- Holds an enclosed mains power supply clear of liquid inside a laboratory machine.
- Supply: 97 x 99 x 30 mm, 0.3 kg. In its base are two M3 threads, 5 mm deep, on the centreline and 55 mm apart; M3x5 screws.
- Chassis: flat steel with four 3.4 mm holes, 78 mm across by 56 mm along the line of the supply's threads, centred under the supply. The M3 screws come from below, and the supply is already on the shelf.
- Spilled liquid can stand up to 23 mm above the chassis. The supply's base must stay at least 10 mm higher.
- Damp air, occasional drips of water or buffer; air should pass beneath.
- 1,000 a year.

The supply weighs only 3 N, so thin sheet will do. I fold the shelf from 1.21 mm galvanised steel, which needs no paint against damp.

It is a table with two legs: a top 60 mm wide and 76 mm long, legs 35 mm high, and feet 17 mm wide that turn outward. The height puts the supply's base 12 mm above the worst liquid level, and the open ends let air through.

The feet lie under the supply, where no driver or spanner reaches from above. Their four holes are therefore 4.2 mm, for clinch nuts that hold themselves while the chassis screws come up from below. Two 3.4 mm holes in the top pass the supply's own screws, which then enter its base by 3.8 mm.

Every bend has an inside radius of one sheet thickness, so one tool folds them all.

The model, in CadQuery:

```python
"""Supply shelf. z = 0 is the top face, on which the supply stands; the chassis is at z = -SHELF_H."""

import cadquery as cq

PANEL_T = 1.21
M3_CLEAR = 3.4
CLINCH_HOLE = 4.2
SHELF_W, SHELF_L, SHELF_H, SHELF_FOOT, SHELF_HOLES = 60, 76, 35, 17, (78, 56)  # the height keeps the supply above spilled liquid

POWER_HOLES = [(0, -27.5), (0, 27.5)]

t = PANEL_T
outer = SHELF_W / 2
inner = outer - t
toe = inner + SHELF_FOOT

# Half the bent section: every bend has inside radius t and outside radius 2 * t
half = (
    cq.Workplane("XZ")
    .moveTo(0, 0)
    .lineTo(outer - 2 * t, 0)
    .tangentArcPoint((outer, -2 * t), relative=False)
    .lineTo(outer, -SHELF_H + 2 * t)
    .tangentArcPoint((outer + t, -SHELF_H + t), relative=False)
    .lineTo(toe, -SHELF_H + t)
    .lineTo(toe, -SHELF_H)
    .lineTo(outer + t, -SHELF_H)
    .tangentArcPoint((inner, -SHELF_H + 2 * t), relative=False)
    .lineTo(inner, -2 * t)
    .tangentArcPoint((inner - t, -t), relative=False)
    .lineTo(0, -t)
    .close()
    .extrude(SHELF_L / 2, both=True)
)

shelf = (
    half.mirror("YZ", union=True)
    .copyWorkplane(cq.Workplane("XY"))
    .pushPoints(POWER_HOLES)
    .hole(M3_CLEAR)
    .copyWorkplane(cq.Workplane("XY"))
    .rarray(*SHELF_HOLES, 2, 2)
    .hole(CLINCH_HOLE)
)

result = shelf
```
